On our spraying drone a loop key at the nose cuts the battery power when someone pulls it out. We need the part that holds its socket.

Take the upper hub plate's underside as z = 0 and the hub centre as x = y = 0, with the nose toward -y. The plate is 2 mm thick and has two 3.4 mm holes at (±24, -140). The lower plate is 50 mm below.

The socket faces the nose, its flange seated at y = -168 and centred at z = -29. Its body is 28 x 14 and goes 10 mm back from there. The flange has M3 threads 19 mm either side of the middle, reached from behind. Two stiff 7 mm leads come away toward the hub and must stay free.

Allow for a 100 N hand pull straight forward. Spray and rain reach the place. 200 a year.

The pull acts 29 mm below the plate, so it tips the holder as well as dragging it. The front edge bears on the plate 28 mm ahead of the screws: 100 x 29 / 28 = 104 N, or 52 N on each screw.

A front wall 4 mm thick carries the socket. Two 3 mm cheeks run back from it and taper from 44 mm long at the top to 8 mm at the foot, 40 mm down. They brace the wall where it wants to bend forward. Between them it is open above, below and behind, so the leads can go where they like.

The socket's opening has 0.4 mm of room on each side, for the grain and spread of printing. Bosses of 7 mm merge into the cheeks at the plate's holes, with 2.4 mm pilots 10 deep for 2.9 mm tapping screws from above.

It is printed in PA12 powder: it insulates, it stands damp, and 200 a year don't call for a mould.

The model, in OpenSCAD:

```openscad
// Key holder. Hangs under the top plate, and holds the loop key's socket in the opening at the nose.

$fn = 96;
eps = 0.01;

SIDES = [1, -1];
CLEAR_3 = 3.4;
TOP_Z = 19; // underside of the top plate
BODY_EAR_D = 7;
PRINT_PLAY = 0.2;
TAPPING_PILOT = 2.4;
SOCKET = [28, 14];
SOCKET_SCREW = 19;
KEY_Y = -168;
KEY_Z = -10;
HOLDER = [52, 44, 40];
HOLDER_FRONT_T = 4;
HOLDER_CHEEK_T = 3;
HOLDER_SCREW = [24, -140];
HOLDER_SCREWS = [for (s = SIDES) [s * HOLDER_SCREW[0], HOLDER_SCREW[1]]];

wide = HOLDER[0];
long = HOLDER[1];
high = HOLDER[2];

module rounded_rectangle(size, r) {
    offset(r) square([size[0] - 2 * r, size[1] - 2 * r], center = true);
}

module shell() {
    difference() {
        translate([0, KEY_Y, TOP_Z])
            rotate([90, 0, 90])
                linear_extrude(wide, center = true)
                    polygon([
                        [0, 0],
                        [0, -high],
                        [2 * HOLDER_FRONT_T, -high],
                        [long, -high / 4],
                        [long, 0]
                    ]);
        translate([-wide / 2 + HOLDER_CHEEK_T, KEY_Y + HOLDER_FRONT_T, TOP_Z - high - eps])
            cube([wide - 2 * HOLDER_CHEEK_T, long, high + 2 * eps]);
    }
}

module socket_opening() {
    translate([0, KEY_Y + HOLDER_FRONT_T + eps, KEY_Z])
        rotate([90, 0, 0])
            linear_extrude(HOLDER_FRONT_T + 2 * eps) {
                rounded_rectangle([SOCKET[0] + 4 * PRINT_PLAY, SOCKET[1] + 4 * PRINT_PLAY], 2);
                for (s = SIDES)
                    translate([s * SOCKET_SCREW, 0]) circle(d = CLEAR_3);
            }
}

difference() {
    union() {
        shell();
        for (p = HOLDER_SCREWS)
            translate([p[0], p[1], TOP_Z - 12]) cylinder(d = BODY_EAR_D, h = 12);
    }
    for (p = HOLDER_SCREWS)
        translate([p[0], p[1], TOP_Z - 10]) cylinder(d = TAPPING_PILOT, h = 10 + eps);
    socket_opening();
}
```
